A torch cable runs through the middle of a robot's last joint, and the gear grease round it must stay in. Design the tube between them. Datum: front face of the reducer's output, z forward, mm.

- It turns with the output, ±360° at up to 600°/s. Round it, the reducer's bore is 35 across and spins at up to 3,000 rpm.
- At the back a still lip seal for a 32 shaft touches at z = −56. The seal comes with its cap, pushed on from behind, unseen.
- In front lies the tool flange, with a recess 49 across and 4 deep, then a 40 opening. It must seat on the reducer's face, whatever the tube's tolerances. An O-ring, 42 × 2.5, seals between them.
- The cable is 26 thick with a 27 nut, and slides in and out.

Loads are only the cable's rubbing. Yearly number: 600.

The lip seal decides the material. It runs on the tube, so I use C45 steel; aluminium would wear under the lip. The tube is turned, then plunge-ground to 32 mm where the lip runs, to Ra 0.8 µm or finer, because turning marks are a fine thread that pumps grease past the lip. The bore is 29 mm, which lets the 27 mm nut through and leaves a 1.5 mm wall. Outside, 1.5 mm is left to the spinning bore.

The tube reaches back to z = −60. Its last 2.5 mm is a cone that starts at 30.4 mm. Alone, that is too blunt for a cap pushed on blind: a seal for a 32 shaft wants a lead-in from about 29 mm, and its free lip, about 31 mm across, can catch on the tube's sharp end and be cut. The 29 mm bore leaves no metal for a longer cone. So I give the fitters a greased plastic plug for every cap they push on: it sits in the bore and tapers outside it from 28 to 30.6 mm, covering the edge. The cap goes on over it, and the plug is drawn out backward through the cap. The lip then rests on the full diameter.

In front a 2 mm collar fits the tool flange's recess closely and centres the tube. The recess is 4 mm deep, so 2 mm is left for the 2.5 mm O-ring. The squeezed ring holds the collar down and seals it to the tool flange, while the tool flange itself always seats on the reducer. The ring does not close that last joint: grease that creeps under the collar can leave between flange and reducer. So at fitting the flange's face gets a thin film of anaerobic liquid gasket outside the 49 mm recess, which lets metal meet metal. A 42 mm step keeps the O-ring in place.

Both ends of the bore are rounded for the cable. The tube is blackened. The model below holds the tube's shape; its comments name the steel, the ground finish, the plug and the liquid gasket.

The part in OpenSCAD (millimetres):

```openscad
// J6 guide tube.

$fn = 180;

PILOT_PLAY = 0.04;
GLAND = 2;
TUBE_SEAL = [32, 42, 4];
J6_TUBE_D = TUBE_SEAL[0];
J6_TUBE_BORE = 29;
J6_TUBE_COLLAR = 49;
J6_TUBE_RING = 42;
J6_TUBE_LENGTH = 60;
COLLAR = 2;
J6_TUBE_TIP = J6_TUBE_D - 1.6;
J6_TUBE_CONE = 2.5;  // the cone that opens the seal's lip as the cap goes on
// Steel C45, blackened; plunge-ground to Ra 0.8 or finer where the lip runs
// Fitting: the cap goes on over a greased plastic plug in the bore, tapered from 28 to 30.6, which covers the tube's sharp end;
// the tool flange's face takes a thin film of anaerobic liquid gasket outside its recess
J6_TUBE = [  // it turns in the cap's seal; the tool flange centres its collar, and an O-ring presses that on the reducer's output, z = 0
    [J6_TUBE_BORE, -J6_TUBE_LENGTH, 0.6],
    [J6_TUBE_TIP, -J6_TUBE_LENGTH],
    [J6_TUBE_D, J6_TUBE_CONE - J6_TUBE_LENGTH, 2],
    [J6_TUBE_D, 0],
    [J6_TUBE_COLLAR - PILOT_PLAY, 0],
    [J6_TUBE_COLLAR - PILOT_PLAY, COLLAR, -0.3],
    [J6_TUBE_RING, COLLAR],
    [J6_TUBE_RING, COLLAR + GLAND - 0.5, -0.3],
    [J6_TUBE_BORE, COLLAR + GLAND - 0.5, 1.2],
];

function unit(v) = v / norm(v);

// Points of an arc of radius r in the corner p, whose sides run along a and b
function arc(p, a, b, r, steps = 16) =
    let (
        half = acos(a * b) / 2,
        centre = p + unit(a + b) * r / sin(half),
        start = p + a * r / tan(half) - centre,
        from = atan2(start.y, start.x),
        turn = -sign(cross(a, b)) * (180 - 2 * half)
    )
    [for (i = [0:steps]) centre + r * [cos(from + turn * i / steps), sin(from + turn * i / steps)]];

function bend(p, a, b, r) =
    r > 0 ? arc(p, a, b, r) :
    r < 0 ? [p - a * r, p - b * r] :
    [p];

// A closed outline through corners [diameter, z] or [diameter, z, radius]; a negative radius is a chamfer.
module half_section(corners) {
    n = len(corners);
    points = [for (c = corners) [c[0] / 2, c[1]]];
    polygon([
        for (k = [0:n - 1])
            let (
                p = points[k],
                a = unit(points[(k + n - 1) % n] - p),
                b = unit(points[(k + 1) % n] - p),
                r = len(corners[k]) > 2 ? corners[k][2] : 0
            )
            each bend(p, a, b, r)
    ]);
}

rotate_extrude()
    half_section(J6_TUBE);
```
